Please design the lid over the power board of a six-rotor aircraft. It also carries the flight controller. Take the body's centre as datum, x to the side and y fore and aft.

The lid lies on a flat plate. The plate's opening is a cross: 72 × 72 mm joined with 44 wide × 100 long. Threaded M2.5 nuts sit in the plate at (±34, ±44). The flight controller stands on top, on M3 screws on a 45 mm square round the centre. Its leads come up from the board with plugs up to 12 × 4 mm, and the board's warm air must get out.

Screw heads of 4.5 mm diameter stand on the plate at (±16.5, ±57) and (±64, ±12.5). Crews take the lid off to reach the arms' plugs. The load is only the controller, under 100 g. We need 300 a year, for dry-weather use.

The lid must span a cross-shaped opening, carry a light controller and come off easily. A flat plate does that, so I rout it from 1.5 mm phenolic laminate. It needs no tooling and does not conduct under the controller.

It measures 82 × 104 mm. That laps the opening by 5 mm at the sides and 2 mm at the ends, and stops 2.75 mm short of the nearest screw heads. Corners are rounded to 4 mm.

Four 2.7 mm holes meet the plate's nuts, and four 3.2 mm holes take the controller's M3 screws. Leads pass a 20 mm centre hole or the two 24 × 7 mm end slots, both large enough for a 12 × 4 mm plug. Six more slots, 6 mm wide, line the sides and let warm air out. All of them lie over the opening, so the plate below blocks none. Slot corners have 2 mm rounds for the cutter.

CAD program (CadQuery, mm):

```python
"""Cover."""

import cadquery as cq

M25_CLEAR = 2.7
M3_CLEAR = 3.2
THIN_T = 1.5
COVER_W, COVER_L, COVER_ROUND = 82, 104, 4
COVER_SCREW, CENTRE_HOLE = (34, 44), 20
COVER_END_SLOT, COVER_END_SLOT_Y = (24, 7), 46.5
COVER_SIDE_X, COVER_LONG_SLOT, COVER_SHORT_SLOT, COVER_SHORT_SLOT_Y = 32, (6, 20), (6, 9), 23
CONTROLLER_PITCH = 45  # flight controller standard: M3 on a 45 square
SLOT_ROUND = 2


def quad(x, y):
    """A point and its mirror images in both axes."""
    return sorted({(sx * x + 0, sy * y + 0) for sx in (-1, 1) for sy in (-1, 1)})


def rounded(size, places, radius):
    """Plate-thick rectangles with rounded corners, centred on the places."""
    return cq.Workplane("XY").pushPoints(places).rect(*size).extrude(THIN_T).edges("|Z").fillet(radius)


result = (
    rounded((COVER_W, COVER_L), [(0, 0)], COVER_ROUND)
    .cut(rounded(COVER_END_SLOT, quad(0, COVER_END_SLOT_Y), SLOT_ROUND))
    .cut(rounded(COVER_LONG_SLOT, quad(COVER_SIDE_X, 0), SLOT_ROUND))
    .cut(rounded(COVER_SHORT_SLOT, quad(COVER_SIDE_X, COVER_SHORT_SLOT_Y), SLOT_ROUND))
    .faces(">Z")
    .workplane(origin=(0, 0, 0))
    .hole(CENTRE_HOLE)
    .pushPoints(quad(*COVER_SCREW))
    .hole(M25_CLEAR)
    .pushPoints(quad(CONTROLLER_PITCH / 2, CONTROLLER_PITCH / 2))
    .hole(M3_CLEAR)
)
```
